Design the cover for a robot fingertip. It closes the back of a metal core and forms the rounded end of the finger.

Positions count from the tip's hinge, y toward the grip, z toward the end:
- The core is 9.6 mm wide and ends at z 26.4; the finger ends at z 31.
- The core's back runs through y/z −1.5/7.3, −0.8/11.5, 1.2/17.5, 1.4/24, 2.6/26.4.
- It has a mortise 3 mm wide, open to the back, from z 7.3 to 17.9 and down to y 4.7. An M1.6 screw crosses it at y 2.6, z 13.4.
- A worm housing, 4.6 mm wide, swings in to 9.5 mm from the hinge, and at full bend reaches back to y −2.3.
- The cover goes on from the back, must not rattle, and comes off with one screw.
- It takes knocks and finger grease.
- 600 a year, with no money for a mould.

A rounded shell with a tongue inside is awkward to mill, and a mould is ruled out. PA12 sintered from powder gives the shape in one piece, is tough enough for knocks, and can be dyed.

The outside is lofted through eight sections, from 9.6 mm wide at the core to a small rounded end at z 31. The inner side follows the core's back at 0.2 mm. Beyond the core the cap is solid, so a hard push on the fingertip's end closes the 0.1 mm gap there and then goes straight into the metal.

A tongue 2.6 mm wide fills the mortise from z 10.4 to 17.7, and the cross screw passes through it in a 1.8 mm hole. Printed faces vary too much for a close fit all over. Two narrow ribs are therefore crushed in the 3 mm mortise and take up the play. Ribs only 0.04 mm over the mortise would miss this: sintered PA12 strays by some 0.2 mm, so many caps would rattle. The ribs are 3.3 mm across, so that even a thin pair measures 3.1 mm, and are filed until the tongue just pushes in tightly. Below the tongue a 5.2 mm slot clears the worm housing.

The part in FreeCAD (millimetres):

```python
"""Tip cap."""

import math
import FreeCAD as App
import Part
from FreeCAD import Vector

EAR = 1.2  # thickness of ears and side walls
SIDE_PLAY = 0.2  # between an ear and the web inside it
CRUSH = 0.15  # how far a crush rib stands over the mortise on each side, before it is filed to fit

HALF = 5  # half width over the ears
WEB = 1  # web thickness
WEB_IN = HALF - EAR - SIDE_PLAY - WEB

SEAM = [(-1.5, 7.3), (-0.8, 11.5), (1.2, 17.5), (1.4, 24), (2.6, 26.4)]
SLOT = 10.2
SCREW = (2.6, 13.4)
# z, back, front, half width, corner radius
ROWS = [(7.4, -5.6, 8, 4.8, 0.8), (11.5, -4.9, 8, 4.8, 1.8), (16, -3.9, 8, 4.8, 2.9), (21.5, -3.2, 7.4, 4.8, 3.4),
        (26.5, -3, 5.7, 4.7, 3.6), (29, -2.3, 4.7, 3.8, 3), (30.5, -0.9, 3.2, 2.2, 1.7), (31, 0.3, 2, 0.9, 0.6)]
TONGUE = 3
CAP_GAP = 0.2
X, Y = Vector(1, 0, 0), Vector(0, 1, 0)


def outline(corners):
    """A polygon through (u, v); a third number rounds that corner."""
    points = [Vector(c[0], c[1], 0) for c in corners]
    ends, arcs = [], []
    for k, corner in enumerate(corners):
        p, r = points[k], corner[2] if len(corner) > 2 else 0
        if not r:
            ends.append((p, p))
            arcs.append(None)
            continue
        a = (points[k - 1] - p).normalize()
        b = (points[(k + 1) % len(points)] - p).normalize()
        half = a.getAngle(b) / 2
        start, end = p + a * (r / math.tan(half)), p + b * (r / math.tan(half))
        middle = p + (a + b).normalize() * (r / math.sin(half) - r)
        ends.append((start, end))
        arcs.append(Part.Arc(start, middle, end).toShape())
    edges = []
    for k, arc in enumerate(arcs):
        if arc:
            edges.append(arc)
        edges.append(Part.LineSegment(ends[k][1], ends[(k + 1) % len(ends)][0]).toShape())
    return Part.Wire(edges)


def box(u0, u1, v0, v1, r=0):
    return outline([(u0, v0, r), (u1, v0, r), (u1, v1, r), (u0, v1, r)])


def prism(wire, axis, a, b):
    """Extrudes an outline from a to b: along x it is drawn in (y, z), along y in (x, z)."""
    way, turn = {"x": (X, App.Rotation(Vector(1, 1, 1), 120)), "y": (Y, App.Rotation(X, 90))}[axis]
    face = Part.Face(wire)
    face.Placement = App.Placement(way * a, turn)
    return face.extrude(way * (b - a))


def seam(shift=0):
    first, *bends, last = [(y - shift, z) for y, z in SEAM]
    return [first, *[(*b, r) for b, r in zip(bends, (10, 10, 3))], last]


def cap_body():
    sections = [box(-half, half, back, front, r).translated(Vector(0, 0, z)) for z, back, front, half, r in ROWS]
    return Part.makeLoft(sections, True, False, False, 8)


cap = cap_body()
edge, end = seam(CAP_GAP), SEAM[-1][1] + CAP_GAP / 2
cap = cap.cut(prism(outline([(edge[0][0] - 0.9, 0), (edge[0][0] - 0.9, edge[0][1]), (edge[0][0] + 0.1, edge[0][1] + 1.2),
                             *edge[1:-1], (edge[-1][0], end), (12, end), (12, 0)]), "x", -10, 10))
cap = cap.cut(prism(box(-WEB_IN, WEB_IN, 0, SLOT, 1.5), "y", -2.8, 0))

# the tongue has two crush ribs that take up its play; they are filed until it just pushes in tightly
tongue = prism(box(CAP_GAP - TONGUE / 2, TONGUE / 2 - CAP_GAP, SLOT + 0.2, SCREW[1] + 4.3, 1.2), "y", -2.5, SCREW[0] + 1.9)
for z in (SCREW[1] + 1.6, SCREW[1] + 2.8):
    tongue = tongue.fuse(prism(box(-TONGUE / 2 - CRUSH, TONGUE / 2 + CRUSH, z - 0.4, z + 0.4), "y", -2.5, SCREW[0] + 1.2))
cap = cap.fuse(tongue.removeSplitter())

cap = cap.cut(Part.makeCylinder(1.8 / 2, 20, Vector(-10, *SCREW), X))
cap = cap.cut(Part.makeCylinder(1 / 2, ROWS[0][1] + 1.3 + 10, Vector(0, -10, ROWS[0][0] + 2), Y))

result = cap
Part.show(result)
```
